A changeover switch has positions I, O and II, 90 degrees apart. This cam sits on the 10 mm square handle shaft and moves one source's link.

The link carries two rollers, 16 mm in diameter and 4 mm thick, on opposite sides of the shaft. At O the closing roller's centre is 22.4 mm from the axis and the opening roller's 44.6 mm.

- Turning to this source pushes the closing roller outward; full travel is 22.2 mm.
- Turning to the other source must leave the link held open.
- Springs resist with up to 310 N over the first 11.1 mm in either direction, then throw the link on. The cam must not brake it there.
- The hand gives 10 N m at most.
- With welded contacts the handle must stop short of O. Forced with 15 N m, the opening roller then takes about 920 N.

Screw heads limit the swept radius to 37 mm. Each switch has two, working in opposite directions: 20,000 a year.

Everything here is in the outline, so the cam is a flat 4 mm blank. Turned over, the same blank serves the other source.

At O the closing roller lies on a low dwell of about 14 mm radius and the opening roller on a high one of 36 mm. That is 50 mm of cam between roller faces 51 mm apart, so the link is locked with about 1 mm of play. The high dwell continues under the opening roller as the handle goes to the other source.

The closing flank moves the link 11.1 mm between about 23 and 71 degrees, or 13 mm per radian, so 310 N asks about 4 N m. By then the outline has fallen away under the opening roller, so the cam hardly brakes the springs. The opening flank ends before O, so a link held by welded contacts stops the handle early.

920 N on a 4 mm line makes a contact stress of about 1,400 N/mm². The cam is therefore 16MnCr5, fine-blanked for a smooth edge and case hardened.

The part in OpenSCAD (millimetres):

```openscad
// Selector cam.

$fn = 360;

CAM_T = 4;
SHAFT = 10;
BROACHED = SHAFT + 0.1;
SHAFT_CORNER = 0.5;
// r, angle, corner radius
CAM_CORNERS = [
    [15.2, -1.5, 15],
    [14.8, 33, 8.5],
    [25.6, 71, 54],
    [36.2, 95, 3],
    [45.3, 140, 36],
    [37.1, 191, 10.5],
    [18.4, 231, 24.5],
    [14.5, 254, 12.5],
    [16.5, 302, 13]
];
CAM_OUTLINE = [for (c = CAM_CORNERS) [c[0] * cos(c[1]), c[0] * sin(c[1]), c[2]]];
CAM_WINDOW = [
    for (p = [[-1, -1], [1, -1], [1, 1], [-1, 1]])
        [p.x * BROACHED / 2, p.y * BROACHED / 2, SHAFT_CORNER]
];

function xy(c) = [c.x, c.y];
function unit(v) = v / norm(v);

// The arc of radius r that rounds corner p, between the directions into and out of it.
function corner_arc(p, r, d_in, d_out) =
    let (
        turn = atan2(cross(d_in, d_out), d_in * d_out),
        side = sign(turn),
        start = p - d_in * r * tan(abs(turn) / 2),
        centre = start + side * r * [-d_in.y, d_in.x],
        a = atan2(d_in.y, d_in.x) - 90 * side,
        n = max(1, ceil($fn * abs(turn) / 360))
    )
    [for (i = [0 : n]) centre + r * [cos(a + turn * i / n), sin(a + turn * i / n)]];

// The face inside corners [x, y, radius].
module outline(corners) {
    n = len(corners);
    polygon([
        for (i = [0 : n - 1])
            let (
                p = xy(corners[i]),
                before = xy(corners[(i + n - 1) % n]),
                after = xy(corners[(i + 1) % n])
            )
            each corner_arc(p, corners[i][2], unit(p - before), unit(after - p))
    ]);
}

// A flat blank with windows (corners).
module stamping(corners, thickness, windows = []) {
    linear_extrude(height = thickness)
        difference() {
            outline(corners);
            for (window = windows)
                outline(window);
        }
}

stamping(CAM_OUTLINE, CAM_T, [CAM_WINDOW]);
```
